- Links two crossed servo axes in a walking robot's leg. 3,000 a year.
- Datum: the vertical swing axis, at the level of the lift axis; x outward along the leg, mm.
- Swing servo: discs above and below, outer faces at z = ±26.5. Lift servo: axis along y at x = 45, disc faces at y = ±26.5.
- Each disc is 19 across, with four M2 threads on a 14 circle. One disc of each pair floats 0.4 each way, and its centre screw may then stand proud, within 7 mm diameter.
- Both cases are 20 wide, and their noses reach 10 from their axes toward this part. It turns ±45° about the swing axis, and the lift servo ±75° about its own.
- Two flat leads pass through the middle, each with a 6.8 × 4.8 plug.
- Loads: 1.96 N·m stall torque about either axis; 12 N at a foot 133 from the swing axis.

Both servos want a fork, and the forks are at right angles. A flat cross gives both from one blank: two arms fold back round the swing servo, two fold forward round the lift servo. No joint lies between the axes.

The noses sweep a radius of 14.1 mm, which leaves 16.7 mm between them. The web stands in the middle, 7 mm clear of each.

Stall torque on one arm twists the 21 mm strip of web behind it. At 2.28 mm thick the shear is about 58 MPa, or 100 MPa equivalent, half of a typical 190 MPa yield. Sheet of 1.9 mm would reach three quarters. The inner corners of the cross are rounded to 10 mm to ease the flow of stress.

A 14 mm hole in the web takes a grommet with a 10 mm bore, which the plugs pass one after the other. Each arm has an 8 mm hole to clear the centre screw. The part is laser-cut 5052, with four bends.

The model, in CadQuery:

```python
"""Hip. One cross: two arms go back round the swing servo, two go out round the lift servo."""

import math
import cadquery as cq

STOUT = 2.28  # keeps the hip under 0.6 of yield at stall
M2_CLEAR = 2.4
HIP_L = 45
FORK = 26.5  # from the servo's middle to the face of each disc
DISC_CIRCLE = 14
FORK_HOLE = 8
ARM_W, WEB_FLARE, WEB_HOLE = 21, 10, 14

HIP_WEB = (HIP_L - STOUT) / 2

span = FORK - STOUT

# the flat cross, with its inner corners flared
cross = (
    cq.Workplane("YZ", origin=(HIP_WEB, 0, 0))
    .rect(2 * span, ARM_W)
    .extrude(STOUT)
    .union(cq.Workplane("YZ", origin=(HIP_WEB, 0, 0)).rect(ARM_W, 2 * span).extrude(STOUT))
)
cross = (
    cross.edges("|X")
    .edges(cq.selectors.BoxSelector((0, -ARM_W / 2 - 1, -ARM_W / 2 - 1), (HIP_L, ARM_W / 2 + 1, ARM_W / 2 + 1)))
    .fillet(WEB_FLARE)
    .cut(cq.Workplane("YZ", origin=(HIP_WEB, 0, 0)).circle(WEB_HOLE / 2).extrude(STOUT))
)

# one arm: the bend and its flange, seen from the side, then the disc
bend_x = HIP_WEB + 2 * STOUT
diagonal = math.sqrt(0.5)
disc = cq.Workplane("XZ", origin=(HIP_L, FORK, 0))
arm = (
    cq.Workplane("XY")
    .moveTo(HIP_WEB, span)
    .threePointArc(
        (bend_x - 2 * STOUT * diagonal, span + 2 * STOUT * diagonal),
        (bend_x, FORK + STOUT),
    )
    .lineTo(HIP_L, FORK + STOUT)
    .lineTo(HIP_L, FORK)
    .lineTo(bend_x, FORK)
    .threePointArc(
        (bend_x - STOUT * diagonal, span + STOUT * diagonal),
        (HIP_WEB + STOUT, span),
    )
    .close()
    .extrude(ARM_W / 2, both=True)
    .union(disc.circle(ARM_W / 2).extrude(-STOUT))
    .cut(disc.circle(FORK_HOLE / 2).extrude(-STOUT))
    .cut(disc.polarArray(DISC_CIRCLE / 2, 0, 360, 4).circle(M2_CLEAR / 2).extrude(-STOUT))
)

# the second pair is the first, turned over about the diagonal of the cross
hip = cross
for side in (arm, arm.mirror("XZ")):
    hip = hip.union(side)
    hip = hip.union(side.rotate((HIP_L / 2, 0, 0), (HIP_L / 2, 1, 1), 180))

result = hip
```
